- A telescopic boom's outer tube, 55 mm across, has a 6.1 mm slot along its underside. A key pin runs in it. This part keeps dirt and rain out of the slot's front stretch.
- Datum: the front face of the clamp that crosses the slot. The slot ends 95 mm ahead of it, and the next clamp begins at 107 mm.
- The key's tip runs 27 mm from the tube's axis, so it stays 0.5 mm below the tube's surface.
- No load but knocks and cable rub.
- The tube may not be drilled here, as the inner tube slides close inside.
- 40 a year.

With no holes allowed, the cover is bonded, so it needs land on both sides of the slot. A strip 18 mm wide gives about 6 mm on each side. It starts 0.2 mm from the clamp and ends at 102 mm, 7 mm past the slot's end and 5 mm short of the next clamp.

The inside is an arc of 55.1 mm diameter that lies on the tube with a thin film of adhesive. The key stays below the tube's surface, so the cover needs no groove and keeps one wall of 1.45 mm throughout.

Forty curved strips a year do not justify a mould. Printed PA12 gives the arc directly, and is tough enough for knocks.

The part in CadQuery (millimetres):

```python
"""Front slot cover.

Drawn from the boom's elbow pivot: y forward along the tube, z up. The datum, the clamp's front face, lies at y = -155, and the tube's axis at z = 40.
"""

import cadquery as cq

END_PLAY = 0.2
TUBE_Z = 40
OUTER_D = 55
SADDLE_YS = (-166, -37)
SADDLE_W = 22
REACH_RANGE = (-125, 45)
KEY_Y = -108

span = (SADDLE_YS[0] + SADDLE_W / 2 + END_PLAY, KEY_Y + REACH_RANGE[1] + 10)
length = span[1] - span[0]

strip = cq.Workplane("XY", origin=(0, span[0], 0)).box(
    2 * 9, length, TUBE_Z, centered=(True, False, False)
)

cover = (
    cq.Workplane("XZ", origin=(0, span[1], TUBE_Z))
    .circle((OUTER_D + 3) / 2)
    .circle((OUTER_D + 0.1) / 2)
    .extrude(length)
    .intersect(strip)
)

result = cover
```
